A radiotherapy collimator turns ±135° under a fixed head plate. Its 8 mm supply cable lies in a folded loop that rolls round a flat ring-shaped duct. This part is the duct's fixed outer wall.

Datum: the turning axis and the head plate's underside.

- The head plate is the duct's roof, and this part hangs from it.
- The duct's floor turns. Its top is 15 mm below the roof and its rim has a radius of 264 mm.
- Outside, the bore of a turning bearing ring has a radius of 280 mm.
- The cable must neither escape nor catch.
- Load: only the cable's own spring.
- Nothing may hang below the floor's top face.
- 100 a year.

There are 16 mm between two turning parts, and the wall must touch neither. A plain ring of 266 mm inner and 278 mm outer radius leaves 2 mm on each side. At 15 mm high it ends level with the duct's floor. The gap left there is far too small for an 8 mm cable.

The ring is cut whole from 15 mm 6061 plate. A bent strip would have a joint for the cable to catch on, and would have to be trued to keep those 2 mm. Black anodising gives the sliding cable a hard surface.

Four M4 countersunk screws go up into the head plate from below. Their heads are 9 mm across in a 12 mm wide face, and sit flush, so nothing stands out over the turning parts.

The model, in build123d:

```python
"""Cable fence. The turning axis is z, and the head plate's underside lies at z = 855."""

import math
from typing import NamedTuple
from build123d import *

Z = Vector(0, 0, 1)
BELOW = (Align.CENTER, Align.CENTER, Align.MAX)


def sin(degrees):
    return math.sin(math.radians(degrees))


def cos(degrees):
    return math.cos(math.radians(degrees))


def polar(radius, degrees, about=(0, 0)):
    return (about[0] + radius * cos(degrees), about[1] + radius * sin(degrees))


def size(limits):
    return limits[1] - limits[0]


def middle(limits):
    return sum(limits) / 2


def bolt_circle(diameter, count, z, start=0):
    return [(*polar(diameter / 2, start + 360 * k / count), z) for k in range(count)]


def facing(way, points):
    """Places at these points, with their z pointing that way."""
    return [Location(Plane(point, z_dir=way)) for point in points]


def rod(d, zs, mode=Mode.ADD):
    """A cylinder along z of the present locations, between two limits."""
    with Locations((0, 0, middle(zs))):
        Cylinder(d / 2, abs(size(zs)), mode=mode)


def bore(d, zs):
    rod(d, zs, Mode.SUBTRACT)


PITCH = {3: 0.5, 4: 0.7, 5: 0.8, 6: 1, 8: 1.25, 10: 1.5, 12: 1.75, 16: 2, 20: 2.5}
CLEARANCE = {3: 3.4, 4: 4.5, 5: 5.5, 6: 6.6, 8: 9, 10: 11, 12: 13.5, 16: 17.5, 20: 22}
CAP_HEAD = {3: 5.5, 4: 7, 5: 8.5, 6: 10, 8: 13, 10: 16, 12: 18, 16: 24, 20: 30}
SUNK = "ISO10642"


class Screws(NamedTuple):
    """Like screws. Each seat lies under a head, or level with the top of a countersunk one, with z out of the work; grip is what the screw clamps."""
    standard: str
    d: int
    length: int
    grip: float
    seats: list

    def at(self, *places):
        return self._replace(seats=[place * seat for place in places for seat in self.seats])

    def threads(self):
        """The tapped holes that a bought unit has for these screws."""
        ends = lambda seat: [tuple((seat * Pos(0, 0, -z)).position) for z in (self.grip, self.length + 2 * PITCH[self.d])]
        return [{"male": False, "d": self.d, "pitch": PITCH[self.d], "from": a, "to": b} for a, b in map(ends, self.seats)]


def clear(*rows, sunk=0):
    """Clearance holes for these screws; sunk is the depth of a counterbore over the seat."""
    for row in rows:
        with Locations(*row.seats):
            bore(CLEARANCE[row.d], (-row.grip - 1, 1))
            if sunk:
                bore(CAP_HEAD[row.d] + 2, (0, sunk))
            if row.standard == SUNK:
                Cone(row.d / 2, 1.12 * row.d, 0.62 * row.d, align=BELOW, mode=Mode.SUBTRACT)


HEAD_PLATE_Z = (855, 880)
DUCT_R = (202, 266)
FENCE = (12, 15)
FENCE_SCREWS = Screws(SUNK, 4, 25, FENCE[1], facing(-Z, bolt_circle(2 * DUCT_R[1] + FENCE[0], 4, HEAD_PLATE_Z[0] - FENCE[1], 30)))

zs = (HEAD_PLATE_Z[0] - FENCE[1], HEAD_PLATE_Z[0])
with BuildPart() as fence:
    rod(2 * (DUCT_R[1] + FENCE[0]), zs)
    bore(2 * DUCT_R[1], zs)
    clear(FENCE_SCREWS)

result = fence.part
```
